One optical sensor of a swivel stage has to stand outside the deck's edge. This plate carries it there. Positions are from the swivel axis, heights from the deck's top.

- Deck: ends at x 96; M3 threads at (75, −73) and (75, −53).
- Sensor bracket: lies on the plate, held by M3 screws from above at (121.4, −78.7) and (128.9, −65.8). It reaches x 135. Its seat may be at most 2 mm above the deck, or the sensor's slot misses the flag. The screws reach 3.3 mm below that seat, and no one can hold a nut there.
- An arm sweeps overhead at 7 mm, and its flag at 5.8 mm beyond R110.

Someone will lean on it during service: allow 50 N down at the outer edge. Cleanroom, 150 a year.

The 50 N at the edge decides the thickness. The plate ends at x 136, 40 mm beyond the deck, and is 42 mm wide. In 1.5 mm sheet the bending stress is 50 × 40 / (42 × 1.5² / 6) = 127 MPa, which 304 takes without a set. In 1 mm it would be 286 MPa, above its yield. The tip gives about 0.7 mm meanwhile.

At 1.5 mm the bracket's seat is also within the allowed 2.

Sheet this thin holds only three turns of M3. So the two outer holes are drawn downward into collars 1.2 mm long, which makes 2.7 mm of thread without a nut. They lie beyond the deck, where the underside is free.

The plate is punched flat, 69 × 42 mm, with 4 mm chamfers at the corners, and needs no bend or coating.

The part in FreeCAD (millimetres):

```python
"""Home plate."""

import math
import FreeCAD as App
import Part
from FreeCAD import Vector

CLEAR = {2.5: 2.9, 3: 3.4, 4: 4.5, 5: 5.5}  # ISO 273 medium


def polar(r, angle):
    return r * math.cos(math.radians(angle)), r * math.sin(math.radians(angle))


def turned_by(angle, points, x=0):
    """Points of a frame that lies x out from the axis, at that angle."""
    c, s = polar(1, angle)
    return [((x + u) * c - v * s, (x + u) * s + v * c) for u, v in points]


SHEET_T = 1.5
COLLAR_H = 1.2
BRACKET_HOLES = [(13.5, -7.5), (13.5, 7.5)]
HOME_R, HOME_ANGLE = 131, -30
HOME_SCREWS = turned_by(HOME_ANGLE, BRACKET_HOLES, HOME_R)
SHELF_X0, SHELF_X1, SHELF_Y0, SHELF_Y1, SHELF_CHAMFER = 67, 136, -84, -42, 4  # the home sensor's plate; its tip bears 50 N
SHELF_SCREWS = [(75, -73), (75, -53)]


def bored(shape, x, y, d, depth):
    return shape.cut(Part.makeCylinder(d / 2, depth, Vector(x, y, SHEET_T - depth)))


def collared(shape, x, y, m):
    """A thread in sheet, with its collar drawn out on the far side."""
    collar = Part.makeCylinder((m + SHEET_T) / 2, COLLAR_H, Vector(x, y, -COLLAR_H))
    return bored(shape.fuse(collar), x, y, m, SHEET_T + COLLAR_H)


def shelf_blank():
    c = SHELF_CHAMFER
    points = [
        Vector(SHELF_X0 + c, SHELF_Y0, 0),
        Vector(SHELF_X1 - c, SHELF_Y0, 0),
        Vector(SHELF_X1, SHELF_Y0 + c, 0),
        Vector(SHELF_X1, SHELF_Y1 - c, 0),
        Vector(SHELF_X1 - c, SHELF_Y1, 0),
        Vector(SHELF_X0 + c, SHELF_Y1, 0),
        Vector(SHELF_X0, SHELF_Y1 - c, 0),
        Vector(SHELF_X0, SHELF_Y0 + c, 0),
    ]
    return Part.Face(Part.makePolygon(points + points[:1]))


p = shelf_blank().extrude(Vector(0, 0, SHEET_T))
for x, y in SHELF_SCREWS:
    p = bored(p, x, y, CLEAR[3], SHEET_T)
for x, y in HOME_SCREWS:
    p = collared(p, x, y, 3)

result = p.removeSplitter()
Part.show(result)
```
